Ten a year of this arm member, left and right jaws alike. It is welded under a carriage plate and carries an upright in front. Origin: middle of the plate's underside; x outward, y back.

The plate is 80 mm along x and 100 along y. M10 screws sit at x ±31, y ±41; the front pair's 16 mm heads lie against the underside and need flat seats. Another part fills the space from y 15 backward. As the jaw opens, your part passes over the edge of a fixed sheet wall, which stands at y -95 to -93 and ends 27 mm below the plate's underside. The upright's rear face is at y -99, 45 mm wide over corners rounded by 5 mm, so flat over 35 mm, with its middle at x 9.5 and its top level with the plate's underside.

Gripping pushes the arm outward with 1,870 N at y -245, 153 mm below the plate, about a million times. The upright is hollow, and gas must be able to leave it through your part when the arm is galvanised. It comes out of an 8 mm hole in the middle of the rear face's width, 12.5 mm below the upright's top.

This member is bent and twisted at once. At the plate's front edge the lever is 195 mm, so bending is 365 N m; the load also hangs 140 mm below the bar and twists it by 262 N m. Solid S355 flat bar, 40 × 25, sees 365,000 / 6,667 = 55 MPa in bending and about 45 MPa in shear; as the bar runs 9° off square, 262 × sin 9° = 41 N m also bends it flatwise, which adds 41,000 / 4,167 = 10 MPa and makes 65 MPa at the corners. The bevels left open add about a tenth to the bending.

The bar runs 9° off square, from between the front screws to the middle of the upright, so one end is mitred. It is 105 mm long and stops short of the part behind. At 25 mm high it clears the wall's edge by 2 mm. The fillet under it to the upright comes closer: a 4 mm throat has 5.7 mm legs, and the wall's corner lies 4 mm behind the upright and 2 mm below the bar, so only (4 + 2 - 5.7) / √2 = 0.2 mm is left. That is too little. The fillet must be ground back until it clears the corner by 1 mm, which leaves a throat of √(4² + 2²) - 1 = 3.5 mm.

The mitred end is 40 / cos 9° = 40.5 mm wide, more than the upright's flat. Its sides therefore stand up to 1 mm off the rounded corners, and the fillets there need 1 mm more leg.

Fillet welds along its sides would lie under the screw heads. I therefore bevel the long edges by 6 mm where they meet the plate, so the weld can be ground flush. The bevels are on both faces, and the same piece turned over serves the other jaw. A 12 mm bore through its length is the vent.

CAD program (build123d, mm):

```python
"""Boom. Origin: middle of the mitred end, which is at x 9.2, y -99 and 12.5 mm below the plate's underside.
Here x runs back along the bar and y inward; z is up on the right jaw and down on the left."""

from build123d import *

RIGHT = (1, 0, 0)
SIDES = (-1, 1)
TUBE_W = 40
TUBE_H = 25
SKEW = 9
BOOM_L = 105
BOOM_BORE, BEVEL, BEVEL_FROM, BEVEL_OUT = 12, 6, 52, 2  # the bore vents the upright


def holes(d, points):
    with Locations(*points):
        Circle(d / 2, mode=Mode.SUBTRACT)


with BuildPart() as boom:
    with BuildSketch(Plane.YZ.offset(BOOM_L)):
        Rectangle(TUBE_W, TUBE_H)
        holes(BOOM_BORE, [(0, 0)])
    extrude(amount=-BOOM_L - TUBE_W)
    split(bisect_by=Plane.YZ.rotated((0, 0, -SKEW)))
    for face in SIDES:  # weld bevels on both faces, so that one piece serves either jaw
        with BuildSketch(Plane((0, 0, face * TUBE_H / 2), RIGHT, (0, 0, -face))), Locations(*[(BOOM_L, s * (TUBE_W / 2 + BEVEL_OUT)) for s in SIDES]):
            SlotCenterToCenter(2 * (BOOM_L - BEVEL_FROM), 2 * (BEVEL + BEVEL_OUT))
        extrude(amount=BEVEL + BEVEL_OUT / 2, taper=45, mode=Mode.SUBTRACT)

result = boom.part
```
